A ring heater, up to 400 °C, must send its heat out of a treatment head's mouth and not into the head. Design the part behind and around it; 300 a year.

Datum: centre of the mounting plane, distances down toward the mouth. The heater, 76 mm outside and 48 mm bore, fills 8 to 22 mm below. Its two M4 studs stand on radius 31 at 55° and 235°, its 8 mm lead sleeve at −35°. An aluminium moxa chamber, 44 mm across, hangs from the centre by M3 screws on radius 12 at 0° and 180°, which also hold a thermostat on top of the part, and draws air on radius 14 at 90° and 270°. A lamp board with an 88 mm opening lies 55 mm below. Stay within 102 mm diameter. A fan blows from above, and a small share of its air must wash the heater.

Soft, pure aluminium reflects heat well once polished and spins easily, so I make a bowl from 1 mm 1050 sheet. At 300 a year a turned former is enough; a press tool isn't needed. Spinning wants a round shape with easy corners: 5 mm inside radius, and a 5 mm hole in the middle to centre the blank.

The floor is 80 mm across inside and the rim 90 mm, which leaves about 3 to 4 mm round the heater and opens toward the mouth. At 51 mm deep the rim stops 4 mm short of the lamp board, so little heat escapes sideways.

The floor is held on the heater's studs and carries the chamber, with holes for studs, leads, screws and chamber air. Eight 6 mm vents on radius 31 lie right over the heater ring. Their 226 mm² passes part of the fan's air across it, while most flows round the outside.

The part in CadQuery (millimetres):

```python
"""Reflector."""

import math
import cadquery as cq

CLEAR = {3: 3.4, 4: 4.5, 5: 5.5, 6: 6.6, 8: 9}  # clearance holes, ISO 273 medium


def sin(a):
    return math.sin(math.radians(a))


def cos(a):
    return math.cos(math.radians(a))


def ring(radius, count, start=0):
    """Points on a pitch circle."""
    return [(radius * cos(start + 360 * k / count), radius * sin(start + 360 * k / count)) for k in range(count)]


HEATER = (76, 48, 14)
HEATER_TURN = 55
THERMOSTAT_HOLES = 24
REFLECTOR, REFLECTOR_T = (80, 90, 51), 1  # floor, rim, depth
REFLECTOR_VENTS, REFLECTOR_VENT_D = 8, 6  # in its floor, over the heater: they let some of the fan's air pass heater and chamber
OVEN_INLETS = ring(14, 2, 90)
OVEN_INLET_D = 5

HEATER_POSTS, HEATER_LEADS, THERMOSTAT_SCREWS = ring(sum(HEATER[:2]) / 4, 2, HEATER_TURN), ring(sum(HEATER[:2]) / 4, 1, HEATER_TURN - 90), ring(THERMOSTAT_HOLES / 2, 2)


def bowl(size, thickness, radius):
    """A spun bowl: size is that of its inside, radius that of the bend inside."""
    floor, rim, depth = size
    lean = math.degrees(math.atan2((rim - floor) / 2, depth))  # of the wall, from upright
    bend_x = floor / 2 - radius * math.tan(math.radians((90 - lean) / 2))

    def on_bend(r, angle):
        return bend_x + r * cos(angle), radius + r * sin(angle)

    outer = radius + thickness
    middle = -(90 + lean) / 2
    return (
        cq.Workplane("XZ")
        .moveTo(0, 0)
        .lineTo(bend_x, 0)
        .threePointArc(on_bend(radius, middle), on_bend(radius, -lean))
        .lineTo(rim / 2, depth)
        .lineTo(rim / 2 + thickness * cos(lean), depth - thickness * sin(lean))
        .lineTo(*on_bend(outer, -lean))
        .threePointArc(on_bend(outer, middle), (bend_x, -thickness))
        .lineTo(0, -thickness)
        .close()
        .revolve(360, (0, 0, 0), (0, 1, 0))
    )


HEATER_VENTS = ring(sum(HEATER[:2]) / 4, REFLECTOR_VENTS, HEATER_TURN + 180 / REFLECTOR_VENTS)
REFLECTOR_HOLES, SPINNING_HOLE = [(HEATER_POSTS, CLEAR[4]), (HEATER_LEADS, 10), (THERMOSTAT_SCREWS, CLEAR[3]), (OVEN_INLETS, OVEN_INLET_D), (HEATER_VENTS, REFLECTOR_VENT_D)], 5

reflector = bowl(REFLECTOR, REFLECTOR_T, 5)
for points, d in (*REFLECTOR_HOLES, ([(0, 0)], SPINNING_HOLE)):
    drills = (
        cq.Workplane("XY", origin=(0, 0, -2))
        .pushPoints([(x, -y) for x, y in points])  # it hangs mouth down
        .circle(d / 2)
        .extrude(3)
    )
    reflector = reflector.cut(drills)

result = reflector
```
